- Job: close the underside of a hobby servo, keep dust off its circuit board and support the board's corners.
- Datum: centre of the base, z up from its outer face. All in mm.
- Frame above: edge at z 3.0, 40.6 × 20.3 outside, with a step inside it 0.6 from the outer face and 0.7 high.
- Board: 36.0 × 17.2, x −18.7 to 17.3, underside at z 2.7, held down from above at z 3.5. Each corner is notched to clear its screw, beyond x ±15.6 and y ±5.45, with a radius of 2.2 about the screw. Its parts face the cover and need all the height they can get.
- Four 2 mm screws at (±17.8, ±7.65), heads 3.4 across and 1.3 high, which may not stand below z 0.
- A soft lead seal in the +x wall, 5.8 wide, must be pressed up at z 3.0. Its flange is 7.1 wide.
- 200,000 a year.

This is a shallow tray for a straight-pull mould, in PA6-GF30 so that the corners stay flat under the screws.

The floor is 1.1 mm thick, which leaves 1.6 mm under the board for its parts. Ledges at the corners stand at 2.5 mm, 0.2 mm below the board, so closing the cover traps the board without bending it.

The four corners are cut away 1.4 mm deep for the screw heads. A 1.3 mm head then stays 0.1 mm inside the base, and 2.3 mm of plastic is left under it.

A lip 0.7 mm high enters the frame's step with 0.08 mm of play and makes a longer path for dust. It is cut away over 7.2 mm at the lead, so the flat edge there presses on the seal and its flange has room.

The part in FreeCAD (millimetres):

```python
"""Bottom cover."""

import math

import FreeCAD as App
import Part
from FreeCAD import Vector

LENGTH = 40.6
WIDTH = 20.3
CORNER_R, ROOM_CORNER_R = 1.3, 0.6
DRAFT = 0.6
WALL = 1.3
ROOT_R = 0.3  # inside corners of the mouldings
LOWER_SEAM = 3.0
LAP_W, LAP_H, LAP_PLAY = 0.6, 0.7, 0.08  # lapped seams
SMALL_LEAD_IN = 0.2
END_ROOM = 0.2  # beyond what must not bottom
SCREW_INSET = 2.5
SCREW_X, SCREW_Y = LENGTH / 2 - SCREW_INSET, WIDTH / 2 - SCREW_INSET
SCREW_CLEAR = 2.35
POST_R = 1.9  # corner posts round the screws
NOTCH_H, NOTCH_R = 1.4, 1.9
FLOOR = 1.1
BEVEL_W, END_BEVEL_H, SIDE_BEVEL_H = 0.5, 2.0, 0.8
BOARD_Z = 2.7
LEDGE_Z = BOARD_Z - END_ROOM  # the cover traps the board without bending it
NECK_W = 5.8
FLANGE = 0.7
SCREWS = [(sx * SCREW_X, sy * SCREW_Y) for sx in (-1, 1) for sy in (-1, 1)]


def rounded(z, corners):
    """A level wire through square corners (x, y, radius), each rounded."""
    arcs = []
    for i, (x, y, r) in enumerate(corners):
        before, after = corners[i - 1], corners[(i + 1) % len(corners)]
        p = Vector(x, y, z)
        a = (Vector(before[0], before[1], z) - p).normalize()
        b = (Vector(after[0], after[1], z) - p).normalize()
        middle = p + (a + b) * (r * (1 - math.sqrt(0.5)))
        arcs.append((p + a * r, middle, p + b * r))
    edges = []
    for i, (start, middle, end) in enumerate(arcs):
        edges.append(Part.Arc(start, middle, end).toShape())
        edges.append(Part.LineSegment(end, arcs[(i + 1) % len(arcs)][0]).toShape())
    return Part.Wire(edges)


def rectangle(z, x, y, half_x, half_y, r):
    """A rounded rectangle centred on x, y."""
    return rounded(z, [
        (x + half_x, y - half_y, r),
        (x + half_x, y + half_y, r),
        (x - half_x, y + half_y, r),
        (x - half_x, y - half_y, r),
    ])


def outline(z, inset=0.0):
    """The case's plan at height z, set in from its widest line."""
    return rectangle(z, 0, 0, LENGTH / 2 - inset, WIDTH / 2 - inset, max(CORNER_R - inset, 0.4))


def room(z, inset, post_r=POST_R, corner_r=ROOM_CORNER_R):
    """The plan inside the walls, between the corner posts."""
    xo, yo = LENGTH / 2 - inset, WIDTH / 2 - inset
    xi, yi = SCREW_X - post_r, SCREW_Y - post_r
    return rounded(z, [
        (xo, -yi, corner_r), (xo, yi, corner_r), (xi, yi, post_r),
        (xi, yo, corner_r), (-xi, yo, corner_r), (-xi, yi, post_r),
        (-xo, yi, corner_r), (-xo, -yi, corner_r), (-xi, -yi, post_r),
        (-xi, -yo, corner_r), (xi, -yo, corner_r), (xi, -yi, post_r),
    ])


def prism(wire, height):
    return Part.Face(wire).extrude(Vector(0, 0, height))


def pocket(top, bottom, inset, post_r):
    """A drafted hollow between two levels, rounded at its far end."""
    lean = (top - bottom) * math.tan(math.radians(DRAFT))
    hollow = Part.makeLoft([
        room(bottom, inset + lean, post_r + lean, ROOM_CORNER_R - lean),
        room(top, inset, post_r),
    ], True, True)
    return hollow.makeFillet(ROOT_R, [e for e in hollow.Edges if e.CenterOfMass.z < bottom + 0.01])


lean = LOWER_SEAM * math.tan(math.radians(DRAFT))
cover = Part.makeLoft([outline(0, lean), outline(LOWER_SEAM)], True, True)

bevels = []
for s in (-1, 1):
    end = Part.makePolygon([
        Vector(s * (LENGTH / 2 - BEVEL_W), -WIDTH, 0),
        Vector(s * LENGTH / 2, -WIDTH, 0),
        Vector(s * LENGTH / 2, -WIDTH, END_BEVEL_H),
        Vector(s * (LENGTH / 2 - BEVEL_W), -WIDTH, 0),
    ])
    bevels.append(Part.Face(end).extrude(Vector(0, 2 * WIDTH, 0)))
    side = Part.makePolygon([
        Vector(-LENGTH, s * (WIDTH / 2 - BEVEL_W), 0),
        Vector(-LENGTH, s * WIDTH / 2, 0),
        Vector(-LENGTH, s * WIDTH / 2, SIDE_BEVEL_H),
        Vector(-LENGTH, s * (WIDTH / 2 - BEVEL_W), 0),
    ])
    bevels.append(Part.Face(side).extrude(Vector(2 * LENGTH, 0, 0)))
for bevel in bevels:
    cover = cover.cut(bevel)

# the four corners, each rounded about its screw
half = SCREW_INSET + NOTCH_R
for sx in (-1, 1):
    for sy in (-1, 1):
        notch = rectangle(0, sx * LENGTH / 2, sy * WIDTH / 2, half, half, NOTCH_R)
        cover = cover.cut(prism(notch, NOTCH_H))

# lip, tray and the ledges under the board's corners
lip = prism(outline(LOWER_SEAM, LAP_W + LAP_PLAY), LAP_H)
lip = lip.makeChamfer(SMALL_LEAD_IN, [e for e in lip.Edges if e.CenterOfMass.z > LOWER_SEAM + LAP_H - 0.01])
cover = cover.fuse(lip).removeSplitter()
cover = cover.cut(prism(room(LEDGE_Z, WALL), LOWER_SEAM + LAP_H - LEDGE_Z))
cover = cover.cut(pocket(LEDGE_Z, FLOOR, WALL, NOTCH_R + FLOOR))

neck_w = NECK_W + 2 * FLANGE
cover = cover.cut(Part.makeBox(4 * WALL, neck_w, LAP_H, Vector(LENGTH / 2 - 2 * WALL, -neck_w / 2, LOWER_SEAM)))
for x, y in SCREWS:
    cover = cover.cut(Part.makeCylinder(SCREW_CLEAR / 2, 2 * LOWER_SEAM, Vector(x, y, 0)))

result = cover.removeSplitter()
Part.show(result)
```
